This is the roof of a folding quadcopter's body. Datum: centreline, y aft, z from the ground, mm.

- Lower shell: joint at z 18.3 from the tail to y 12, through z 26 at y 0 and 34.5 at y −15, 40.8 from y −28 to −56, then up to 46.5 at y −65. Half width 22 aft, 31 beside the rear posts, 29.6 at y −42, 33 at the nose.
- Chin: meets you at z 46.5 ahead of that, screwed at (±9, −60).
- Arm posts: (±24.3, −42) and (±24.3, 29.4), topped at the joint, with 1.4 × 5 screws from below. Thrust pries each arm's eye upward with 60 N·mm.
- Horn lenses: 8 mm stems at (±28, −81.4, 46.5), facing 38° outward; a 3 mm lamp between them at y −73.8.
- Power button: 8.6 mm, at (0, 20), top z 40.7.
- Pressure sensor's foam: 6 mm square, at (4.5, 7.6), top z 32.8 when pressed.
- Battery mouth: 30.6 wide, below z 24.2.
- Main board: 30 wide, y −38 to 33, top z 29.9. The deck beneath it ends at y 41, top z 25.4; you hold its tail down.
- Wi-Fi module: 26 wide, upright at y −41, top z 45.4. You keep it from rising.
- Front detent leaves: springs on edge at x ±17.1, y −54.1 to −29.9, top z 40.6, whose noses press on the arms' eyes. You keep them from rising. The lower shell's posts at their ends stand up to z 42.

The electronics beneath run hot. 100,000 a year.

The shell has to close the body, trap four arms and let heat out, all from one mould. I use ABS with a 1.2 mm wall, drafted 2° at the rim.

Over each arm post hangs a 3 mm boss. Crossed ribs around it reach down to the post's top and hold the eye against the prying. The screw passes 1.2 mm of post and has 3.8 mm left in the boss, so the four pivot screws also close the body. Three tabs a side drop inside the lower shell and keep the seam in line.

The lenses sit exactly on the joint at z 46.5, so I form only the upper half of each bore. It opens downward and needs no slide. The button runs in a tube with a 9.2 mm bore, flared at its mouth so that the shell finds the button as it closes. A second tube backs the foam. Six slots, 1.4 × 12 mm, let the warm air out above the board.

CAD program (CadQuery, mm):

```python
"""Top shell."""

import math
import cadquery as cq

WALL = 1.2
RIB = 1.1
DRAFT = 0.6  # ribs, bosses and bores
RIM_DRAFT = 2  # body shells at their seam
SHUT_OFF = 3  # openings where the halves of a mould meet face to face
PILOT = 1.1
SCREW_LENGTH = 5
BOSS = 3
REAR_SEAM = 18.3
FRONT_SEAM = 40.8
HORN_Z = 46.5
TAIL = 46
CHIN_Y = -65.4
SEAM = [(80, REAR_SEAM), (12, REAR_SEAM), (0, 26), (-15, 34.5), (-28, FRONT_SEAM), (-56, FRONT_SEAM), (CHIN_Y, HORN_Z)]
LUG_TOP_Z = 25.5
LUG = [(10, 5.3), (30, 24.9, 3), (31.3, 29.4, 6), (29.8, 33.8, 6), (19, 42.6), (10, 42.6)]
NOSE, NOSE_EDGE = [(11.6, -73.8, 6), (23.5, -93)], 2
HORN_AT, HORN_ANGLE, HORN_SEAT, HORN_CONE, HORN_BORE = (28, -81.4), 38, 12, 50, 8
LAMP_BORE = 3.1
CROWN = [
    (50, 19.8, 27.5, (6, 27.5), (11, 27.3), (15.5, 26.5), (18.4, 24.5), (19.4, 22)),
    (40, 21.6, 35.5, (6, 35.5), (12, 35), (17, 33.5), (20.2, 30), (21.2, 24)),
    (28, 22, 40, (6, 40), (12, 39.6), (18.2, 38.4), (20.9, 34), (21.6, 26)),
    (12, 22.1, 43.8, (6, 43.8), (12, 43.3), (18.2, 41.6), (21, 36.5), (21.7, 27)),
    (0, 22.4, 46.3, (6, 46.3), (12, 45.8), (18.2, 44), (21.1, 39), (22, 31.5)),
    (-15, 23, 49.3, (6.5, 49.3), (12.5, 48.8), (18.3, 47.3), (21.5, 43.5), (22.6, 38.8)),
    (-27, 24, 51.5, (7, 51.5), (13, 51), (18.7, 49.8), (22.3, 47.3), (23.6, 44.2)),
    (-34, 26.5, 52.6, (7, 52.6), (14, 52.2), (20, 51.2), (24.6, 48.6), (26.1, 44.6)),
    (-42, 29.6, 53.6, (7.5, 53.6), (15, 53.4), (22, 52.6), (27.3, 49.8), (29.2, 45)),
    (-54, 32, 54.3, (8, 54.3), (15.5, 54.5), (23, 54.8), (29.4, 52), (31.6, 46)),
    (CHIN_Y, 33, 53.4, (8, 53.4), (15, 54.4), (23, 56.3), (30, 54.4), (32.6, 50.3)),
    (-74, 33.3, 49.6, (8, 49.6), (14.5, 52), (22.5, 56.5), (30.3, 55), (32.9, 50.4)),
    (-82, 33.1, 48.5, (10, 48.5), (16.5, 48.7), (23.5, 55.8), (30.5, 54.8), (32.7, 50.4)),
    (-92, 33, 48.5, (14, 48.5), (21, 48.7), (26, 54), (31, 53.5), (32.6, 50)),
]
PIVOT_X = 24.3
FRONT = (-42, 29.5)  # the arms' pivots: y, z
REAR = (29.4, 7)
EYE_TOP = 11.2
THRUST_D = 7
EYE_PLAY = 0.1
POST_TOP = EYE_TOP + EYE_PLAY
NOSE_REST = 6.2
LEAF_PRELOAD = 0.6
LEAF_THICK = 0.4
LEAF_SPAN = 22
LEAF_BEND, LEAF_ANGLE, LEAF_FLANK = 1.6, 45, 0.5  # the nose: inner radius, slant and length of its flanks
PACK_HALF = 15
PACK_TOP = 23.9
PACK_PLAY = 0.3
LATCH_END = 39.2
DECK_Z = PACK_TOP + PACK_PLAY
DECK_REAR = 41
BOARD_Z = DECK_Z + 4.7
BOARD_THICK = 1
BOARD_TOP = BOARD_Z + BOARD_THICK
WIFI_Y, WIFI_SIZE = -41, (26, 20, 1)
BUTTON_AT = (0, 20)
BUTTON_D = 8.6
BUTTON_GUIDE = 38.4
BUTTON_PLAY = 0.3
BUTTON_LEAD_IN = 0.8
BAROMETER_AT, FOAM_SIDE, FOAM_THICK = (4.5, 7.6), 6, 4
FOAM_SEAT = BOARD_TOP + FOAM_THICK - 1.1
CHIN_SCREW = (9, -60)
TABS = [(-12, 22.8), (-22, 23.4), (-60, 32.5)]  # locate the top shell: y, half width of the body


def polar(r, angle):
    return r * math.cos(math.radians(angle)), r * math.sin(math.radians(angle))


def slope(angle):
    return math.tan(math.radians(angle))


def rect(x0, x1, y0, y1, r=0):
    return [(x0, y0, r), (x1, y0, r), (x1, y1, r), (x0, y1, r)]


def pad(at, width, length, r=0):
    return rect(at[0] - width / 2, at[0] + width / 2, at[1] - length / 2, at[1] + length / 2, r)


def whole(half):
    """A symmetric outline from its right half."""
    return [*half, *((-x, *rest) for x, *rest in reversed(half))]


def moved(points, dx, dy):
    return [(x + dx, y + dy, *r) for x, y, *r in points]


def both(*solids):
    """Left and right."""
    return [*solids, *(s.mirror("YZ") for s in solids)]


def group(solids):
    """Several solids on one workplane."""
    return cq.Workplane().newObject(solids)


def corners(points):
    """Each corner of a closed outline: its place, the directions into and out of it, and its radius."""
    spots = [cq.Vector(p[0], p[1], 0) for p in points]
    for k, p in enumerate(points):
        yield spots[k], (spots[k] - spots[k - 1]).normalized(), (spots[(k + 1) % len(spots)] - spots[k]).normalized(), p[2] if len(p) > 2 else 0


def inset(points, by):
    """A closed outline moved inward; its corner radii follow."""
    turn = math.copysign(1, sum(a[0] * b[1] - a[1] * b[0] for a, b in zip(points, [*points[1:], points[0]])))
    out = []
    for p, a, b, r in corners(points):
        q = p + cq.Vector(0, 0, turn).cross(a + b) * (by / (1 + a.dot(b)))
        out.append((q.x, q.y, r and max(r - by * math.copysign(1, turn * a.cross(b).z), 0.15)))
    return out


def outline(points, z):
    """A wire at height z from corners (x, y) or (x, y, radius)."""
    up = cq.Vector(0, 0, z)
    runs = []
    for p, a, b, r in corners(points):
        p = p + up
        half = a.getAngle(b) / 2
        reach = r * math.tan(half)
        middle = p + (b - a).normalized() * (r / math.cos(half) - r) if r else p
        runs.append((p - a * reach, middle, p + b * reach, r))
    edges = []
    for (start, middle, end, r), following in zip(runs, [*runs[1:], runs[0]]):
        if r:
            edges.append(cq.Edge.makeThreePointArc(start, middle, end))
        if (following[0] - end).Length > 1e-5:
            edges.append(cq.Edge.makeLine(end, following[0]))
    return cq.Wire.assembleEdges(edges)


def prism(points, root, tip, draft=DRAFT):
    """An extrusion that narrows from its root to its tip by the draft."""
    if not draft:
        return cq.Solid.extrudeLinear(outline(points, root), [], cq.Vector(0, 0, tip - root))
    return cq.Solid.makeLoft([outline(points, root), outline(inset(points, abs(tip - root) * slope(draft)), tip)], True)


def across(points, x0, x1):
    """An outline in (y, z), extruded along X."""
    return cq.Workplane("YZ", origin=(x0, 0, 0)).polyline(points).close().extrude(x1 - x0).val()


def peg(at, root, tip, d, draft=DRAFT):
    """A round boss, pin or hole, d across at its root."""
    base, way = cq.Vector(*at, root), cq.Vector(0, 0, math.copysign(1, tip - root))
    height = abs(tip - root)
    if draft:
        return cq.Solid.makeCone(d / 2, d / 2 - height * slope(draft), height, base, way)
    return cq.Solid.makeCylinder(d / 2, height, base, way)


def pilot(at, mouth, end):
    """A screw's pilot that also cores its boss; it is drafted, and has its size at the middle of the thread."""
    return peg(at, mouth, end, PILOT + SCREW_LENGTH * slope(DRAFT))


def turned(points):
    """An outline in (radius, z), revolved about Z."""
    return cq.Workplane("XZ").polyline(points).close().revolve(360, (0, 0, 0), (0, 1, 0)).val()


def faired(rows, count):
    """Rows at even steps of their first number, on curves that pass through the given ones and never overshoot."""
    steps = [b[0] - a[0] for a, b in zip(rows, rows[1:])]
    rates = [[(v - u) / h for u, v in zip(a, b)] for a, b, h in zip(rows, rows[1:], steps)]
    slopes = [rates[0], *([2 * p * q / (p + q) if p * q > 0 else 0 for p, q in zip(a, b)] for a, b in zip(rates, rates[1:])), rates[-1]]
    out = []
    for i in range(count):
        at = rows[0][0] + sum(steps) * i / (count - 1)
        k = next((k for k, h in enumerate(steps) if (at - rows[k][0]) / h <= 1), len(steps) - 1)
        t, h = (at - rows[k][0]) / steps[k], steps[k]
        out.append([(1 + 2 * t) * (1 - t) ** 2 * a + t * (1 - t) ** 2 * h * p + t * t * (3 - 2 * t) * b + t * t * (t - 1) * h * q
                    for a, b, p, q in zip(rows[k], rows[k + 1], slopes[k], slopes[k + 1])])
    return out


def seam(y):
    """Height of the seam between the shells."""
    for (y0, z0), (y1, z1) in zip(SEAM, SEAM[1:]):
        if y >= y1:
            return z0 + (z1 - z0) * (y - y0) / (y1 - y0)
    return HORN_Z


def hull(rows, wall, step=3):
    """A smooth half body through the rows, drafted from the seam and running a little past it. With a wall: the room inside."""
    nets = []
    for y, width, centre, *points in rows:
        flank = [(width - h * slope(RIM_DRAFT), seam(y) + h) for h in (min(2.5, (points[-1][1] - seam(y)) / 2), 0, -2.5, -5)]
        nets.append([y, *(v for p in [(0, centre), *points, *flank] for v in p)])
    nets = [[cq.Vector(x, row[0], z) for x, z in zip(row[1::2], row[2::2])] for row in faired(nets, round((rows[0][0] - rows[-1][0]) / step))]
    sections = []
    for i, net in enumerate(nets):
        before, after, half = nets[max(i - 1, 0)], nets[min(i + 1, len(nets) - 1)], []
        for k, p in enumerate(net):
            a = (p - net[k - 1]).normalized() if k else cq.Vector(1, 0, 0)
            b = (net[k + 1] - p).normalized() if 0 < k < len(net) - 1 else a
            inward = cq.Vector(0, 1, 0).cross(a + b) * (1 / (1 + a.dot(b)))
            lean = (after[k] - before[k]).dot(inward.normalized()) / (after[k] - before[k]).y
            half.append(p + inward * (wall * min(math.hypot(1, lean), 1.5)))
        net = [*(cq.Vector(-p.x, p.y, p.z) for p in half[:0:-1]), *half]
        points = [(a + b * 4 + c) * (1 / 6) for a, b, c in zip(net, net[1:], net[2:])]
        tangents = [(net[2] - net[0]) * 0.5, (net[-1] - net[-3]) * 0.5]
        curve = cq.Edge.makeSpline(points, tangents=tangents, parameters=[float(k) for k in range(len(points))], scale=False)
        sections.append(cq.Wire.assembleEdges([curve, cq.Edge.makeLine(points[-1], points[0])]))
    return cq.Solid.makeLoft(sections)


def beside(line, z, reach=70):
    """All that lies between a line in (y, z) and the height z, across the whole body."""
    return across([*line, (line[-1][0], z), (line[0][0], z)], -reach, reach)


TOP_RIM = [*SEAM, (-130, HORN_Z)]


def leaf_rise():
    """How far the detent leaf's nose stands out from its legs."""
    run, rise = polar(1, LEAF_ANGLE)
    return (2 * LEAF_BEND + LEAF_THICK) * (1 - run) + LEAF_FLANK * rise


def leaf_x():
    """The face of the detent leaf that its two supports bear on."""
    return PIVOT_X - NOSE_REST + LEAF_PRELOAD - leaf_rise() - LEAF_THICK


def leaf_ends(arm, beyond):
    """The two places along the body that lie so far beyond the leaf's span."""
    return [arm[0] + way * (LEAF_SPAN / 2 + beyond) for way in (1, -1)]


def battery_mouth(root, tip):
    return prism(rect(-PACK_HALF - PACK_PLAY, PACK_HALF + PACK_PLAY, LATCH_END - 2, 60), root, tip, -SHUT_OFF)


def horn_place(side=1):
    """The seat of a horn's lens, Z pointing out."""
    seat = cq.Location((side * HORN_AT[0], HORN_AT[1], HORN_Z), (0, 0, 1), side * HORN_ANGLE)
    return seat * cq.Location((0, 0, 0), (1, 0, 0), 90)


def nose_place():
    return cq.Location((0, NOSE[0][1], HORN_Z), (1, 0, 0), 90)


def horned(body, wall):
    """A loft with the notch between the horns and the cone round each lens."""
    cone = turned([(0, 0), (HORN_SEAT / 2, 0), (13, (HORN_SEAT / 2 - 13) / slope(HORN_CONE)), (13, 16), (0, 16)])
    notch = prism(inset(whole([*NOSE, (NOSE[1][0], -100)]), 0.14 - wall), HORN_Z - 4, HORN_Z + 16, -RIM_DRAFT)
    nose = cq.Workplane(obj=body).cut(notch)
    if not wall:
        nose = nose.edges().filter(
            lambda e: min(e.startPoint().z, e.endPoint().z) > HORN_Z + 1
            and abs(e.positionAt(0.5).x) < NOSE[1][0]
            and NOSE[1][1] + 2 < e.positionAt(0.5).y < NOSE[0][1] + 1
        ).fillet(NOSE_EDGE)
    return nose.cut(group([cone.moved(horn_place(s) * cq.Location((0, 0, -1.3 * wall), (0, 0, 1), -90)) for s in (1, -1)]))


def nose_holes():
    """Bores for the status lamp and the horns' lenses; their lower halves are in the chin."""
    horn = peg((0, 0), 1, -2.4, HORN_BORE, 0).intersect(across([(-5, -3), (5, -3), (5, 0.3), (0, 0.8), (-5, 0.3)], -5, 5))
    return [peg((0, 0), 1, -2.2, LAMP_BORE, 0).moved(nose_place()), *(horn.moved(horn_place(s)) for s in (1, -1))]


def top_skin(wall):
    lug = cq.Workplane(obj=prism(inset(LUG, wall), REAR_SEAM - 1, LUG_TOP_Z - wall, RIM_DRAFT))
    if not wall:
        lug = lug.edges(">Z").chamfer(0.8)
    return (
        horned(hull(CROWN, wall), wall)
        .union(group(both(lug.val())))
        .cut(across([(TAIL - wall + 0.3, REAR_SEAM - 4), (TAIL - wall - 1.5, 38), (60, 38), (60, REAR_SEAM - 4)], -40, 40))
    )


def top_holes():
    """The button's hole and six cooling slots over the main board."""
    slots = [prism(pad((x, -8), 1.4, 12, 0.69), 52, 43) for x in (4, 7.5, 11)]
    r = BUTTON_D / 2 + BUTTON_PLAY
    guide = turned([(0, BUTTON_GUIDE), (r + 0.5, BUTTON_GUIDE), (r, BUTTON_GUIDE + BUTTON_LEAD_IN), (r + 0.08, 46), (0, 46)])
    return [guide.translate(cq.Vector(*BUTTON_AT, 0)), *both(*slots)]


def top_mouth():
    return battery_mouth(DECK_Z, 10).intersect(prism(rect(-20, 20, DECK_REAR, 60), 0, 30, 0))


def top_fittings():
    side = [peg((PIVOT_X, y), z + POST_TOP - 1, z + 32, BOSS, -DRAFT) for y, z in (FRONT, REAR)]
    side += [prism(moved(plan, PIVOT_X, y), z + POST_TOP - 1, z + 32, -DRAFT)  # crossed ribs that hold the eye down; one runs out to the wall
             for y, z in (FRONT, REAR) for plan in (rect(0.2 - THRUST_D / 2, 9, -RIB / 2, RIB / 2), pad((0, 0), RIB, THRUST_D - 0.4))]
    side += [prism(rect(leaf_x() - 0.8, 36, y - RIB / 2, y + RIB / 2), FRONT_SEAM - 1, 58, -DRAFT) for y in leaf_ends(FRONT, -1.5)]  # keep the front leaves in
    side += [prism(rect(width - 2.85, 36, y - WALL / 2, y + WALL / 2), seam(y) - 1, 58, -DRAFT) for y, width in TABS]
    side.append(peg(CHIN_SCREW, HORN_Z, 58, BOSS, -DRAFT))
    side.append(prism(rect(12, 12 + RIB, DECK_REAR - 4, 50), DECK_Z + WALL, 45, -DRAFT))  # holds the deck's tail down
    side.append(prism(pad(((WIFI_SIZE[0] - RIB) / 2, WIFI_Y), RIB, 5), DECK_Z + WALL + WIFI_SIZE[1] + 0.2, 58, -DRAFT))  # keeps the Wi-Fi module in its slots
    tube = peg(BAROMETER_AT, FOAM_SEAT, 50, FOAM_SIDE - 0.4, -DRAFT).cut(peg(BAROMETER_AT, FOAM_SEAT, 50, FOAM_SIDE - 0.4 - 2 * RIB))  # carries the barometer's foam
    return [*both(*side), tube, peg(BUTTON_AT, BUTTON_GUIDE, 50, BUTTON_D + 2 * (BUTTON_PLAY + WALL), -DRAFT)]


def make_top_shell():
    tabs = [prism(rect(width - 2.8, width - 1.6, y - 0.58, y + 0.58), seam(y) + 1, seam(y) - 2) for y, width in TABS]
    # The bosses are cored up to the wall
    pilots = [((PIVOT_X, FRONT[0]), FRONT_SEAM, 49.4), ((PIVOT_X, REAR[0]), REAR_SEAM, LUG_TOP_Z - WALL), (CHIN_SCREW, HORN_Z, 52.8)]
    return (
        top_skin(0)
        .cut(top_skin(WALL).cut(group(top_fittings())))
        .cut(beside(TOP_RIM, 0))
        .union(group(both(*tabs)))
        .cut(group([*nose_holes(), *top_holes(), top_mouth()]))
        .cut(group(both(*(pilot(*hole) for hole in pilots))))
    )


result = make_top_shell()
```
